A drone's propeller has two blades that swing on vertical pivots. A yoke holds the pivots' lower ends. This part ties their upper ends together.

- Two M6 bolts, 60 mm apart, pass down through it into the yoke.
- Under it, at each bolt, stands a steel bush of 10 mm outside diameter. Between the bolts it rests on the yoke's centre block, 28 mm along the line of the bolts and 14 mm across. Bushes and block are level.
- A wave washer round each bush, 16 mm across, pushes up with 50 N and needs a flat face to bear on.
- At 4,250 rpm each blade pulls outward with 2.6 kN. Its middle is 7 mm above the yoke; this part's underside is 15 mm above it.
- It spins in spray and must be light and symmetrical.
- Make 1,200 a year.

The blades pull in opposite directions, so the part works as a flat link in tension. Its share of each blade's pull is 2.6 kN x 7 / 15 = 1.2 kN.

I cut it by laser from 2.66 mm 6061-T6 sheet. It is 18 mm wide with round ends, 78 mm long over all. At a bolt hole (18 - 6.1) x 2.66 = 32 mm2 remains, which gives 38 MPa. That leaves room for the stress peak at the hole's edge and for a load that returns with every start.

The width also covers the 16 mm wave washers, so they bear fully on the strap. The sheet's own flat face seats on bushes and block and needs no machining.

The holes are drilled in a jig at 6.1 mm, only 0.1 over the bolts. That fixes the blades' spacing and keeps the propeller in balance. Tumbling takes off the burrs before anodising.

CAD program (build123d, mm):

```python
"""Hub strap."""

from build123d import *

PIVOT_R = 30
STRAP_W, STRAP_T, STRAP_HOLE = 18, 2.66, 6.1
DOWN = (Align.CENTER, Align.CENTER, Align.MAX)
CUT = Mode.SUBTRACT


def drill(places, d, depth):
    """Holes that run against each place's z axis."""
    with Locations(*places):
        Cylinder(d / 2, depth, align=DOWN, mode=CUT)


def at_height(points, z):
    return [(x, y, z) for x, y in points]


PIVOTS = [(PIVOT_R, 0), (-PIVOT_R, 0)]

with BuildPart() as strap:
    with BuildSketch():
        SlotCenterToCenter(2 * PIVOT_R, STRAP_W)
    extrude(amount=STRAP_T)
    drill(at_height(PIVOTS, STRAP_T), STRAP_HOLE, STRAP_T)

result = strap.part
```
